- The turning output flange of a joint motor. It takes the load and carries the magnet ring.
- Datum: output face, heights inward in mm.
- Load: six M3 screws on a 16 circle, entering 3 at most. Nothing may fall through to the winding.
- Shaft: 5.22 ground seat, entering from the output side; its 7 head rests on the face.
- Front bearing at height 5.5: inner ring 6.8 across. The fixed tube round it, 11 to 15 across, also ends there.
- Steel sleeve: 42 outside, 39.4 bore, resting at height 4.
- Fourteen magnets, 6.6 wide, between radii 17.8 and 19.65, start at height 6 and need even spacing.
- Fixed core: radius 17.5 from height 6. Its coils begin at height 5.15 at radius 10 and 4.15 at radius 15.8.
- Loads: 0.45 N m, 30 N axial, 500 N clamping on the bearing ring. 1,800 rpm.
- Yearly need: 3,000.

Load, magnets and bearing all meet here, so their faces belong in one piece. It is turned from 6061-T6 bar, hollowed and toothed on the mill, tapped and anodised black.

The hub is 22 mm across and 5 mm thick. Its M3 holes have 3.5 mm of thread and a flat bottom at 4.25 mm, so 0.75 mm of metal closes them. A 1.5 mm chamfer on the hub clears the coils. A 0.5 mm boss, 6.8 mm across, touches only the inner ring and keeps the hub off the fixed tube. Clamping presses it with 500 / 15 = 33 MPa, and the output face under the shaft's head with 500 / 12.1 = 41 MPa.

Outside the hub the web thins to 1.8 mm, and to about 1.1 mm across the corner behind the rim's chamfer. A 39.36 mm spigot centres the sleeve with room for glue. On it, 14 teeth 1.2 mm high leave beds 6.7 mm wide, which space the magnets and take their torque.

The 5.2 mm bore is a 0.02 mm press on the shaft. A 3 mm chamfer round the rim leaves a 36 mm flat land.

The model, in FreeCAD:

```python
"""Rotor cap. Output flange; z = 0 is the face that takes the load."""

import math
import FreeCAD as App
import Part
from FreeCAD import Vector

BODY_D = 42
CAP_H, CAP_CHAMFER = 4, 3
EDGE = 0.1  # broken edge at a seam
LEAD_IN = 0.3
GLUE = 0.04  # play on the diameter of a bonded seat
M3 = 3
M3_PITCH = 0.5
MOUTH = 0.15  # chamfer at a hole's mouth
DRILL_POINT, FLAT_POINT = 140, 180
OUTPUT_PCD, OUTPUT_COUNT = 16, 6  # output face: 6 x M3, which the load's screws enter by 3 at most
OUTPUT_THREAD, OUTPUT_DRILL = 3.5, 4.25  # blind, so that no screw or chip reaches the stator
INNER_RING_D = 6.8
CAP_BORE = 5.2
POLES = 14
MAGNET_W = 6.6
MAGNET_GLUE = 0.05
SLEEVE_BORE = 39.4  # bonded on the cap's spigot
SPIGOT_H, SPIGOT_BORE, COMB_H = 2, 36.6, 1.2  # teeth on the spigot space the magnets and take their torque
WEB_T, HUB_D, HUB_T, HUB_CHAMFER = 1.8, 22, 5, 1.5  # the chamfer clears the end turns
BOSS_H = 0.5  # the cap bears on the bearing's inner ring only
R = BODY_D / 2
SPIGOT_D = SLEEVE_BORE - GLUE


def polar(radius, angle):
    return radius * math.cos(math.radians(angle)), radius * math.sin(math.radians(angle))


def hole_circle(pcd, count, angle=0):
    return [polar(pcd / 2, angle + 360 * k / count) for k in range(count)]


OUTPUT_HOLES = hole_circle(OUTPUT_PCD, OUTPUT_COUNT)


def turned(points):
    """A turned solid; its outline is given as (radius, z)."""
    outline = [Vector(r, 0, z) for r, z in points]
    section = Part.Face(Part.makePolygon(outline + outline[:1]))
    return Part.makeSolid(section.revolve(Vector(0, 0, 0), Vector(0, 0, 1), 360))


def tapped_hole(d, pitch, thread, drilled, angle=DRILL_POINT):
    """A blind tapped hole under z = 0: chamfered mouth, thread, and the tap drill with its point."""
    core = (d - pitch) / 2
    point = core / math.tan(math.radians(angle / 2))
    return turned([(0, 0), (d / 2 + MOUTH, 0), (d / 2, -MOUTH), (d / 2, -thread), (core, -thread),
                   (core, -drilled), (0, -drilled - point)])


spigot, bore = SPIGOT_D / 2, CAP_BORE / 2
seat, boss = CAP_H + SPIGOT_H, HUB_T + BOSS_H
tip = seat + COMB_H
cap = turned([
    (bore + LEAD_IN, 0), (R - CAP_CHAMFER, 0), (R, CAP_CHAMFER), (R, CAP_H - EDGE), (R - EDGE, CAP_H), (spigot, CAP_H),
    (spigot, tip - LEAD_IN), (spigot - LEAD_IN, tip), (SPIGOT_BORE / 2, tip), (SPIGOT_BORE / 2, WEB_T), (HUB_D / 2, WEB_T),
    (HUB_D / 2, HUB_T - HUB_CHAMFER), (HUB_D / 2 - HUB_CHAMFER, HUB_T), (INNER_RING_D / 2, HUB_T), (INNER_RING_D / 2, boss),
    (bore, boss), (bore, LEAD_IN)])

# a bed for each magnet
bed_w = MAGNET_W + 2 * MAGNET_GLUE
bed = Part.makeBox(2 * SPIGOT_H, bed_w, COMB_H,
                   Vector((spigot + SPIGOT_BORE / 2) / 2 - SPIGOT_H, -bed_w / 2, seat))
cap = cap.cut([bed.rotated(Vector(0, 0, 0), Vector(0, 0, 1), 360 * k / POLES) for k in range(POLES)])

hole = tapped_hole(M3, M3_PITCH, OUTPUT_THREAD, OUTPUT_DRILL, FLAT_POINT)
hole = hole.rotated(Vector(0, 0, 0), Vector(1, 0, 0), 180)
cap = cap.cut([hole.translated(Vector(x, y, 0)) for x, y in OUTPUT_HOLES])

result = cap
Part.show(result)
```
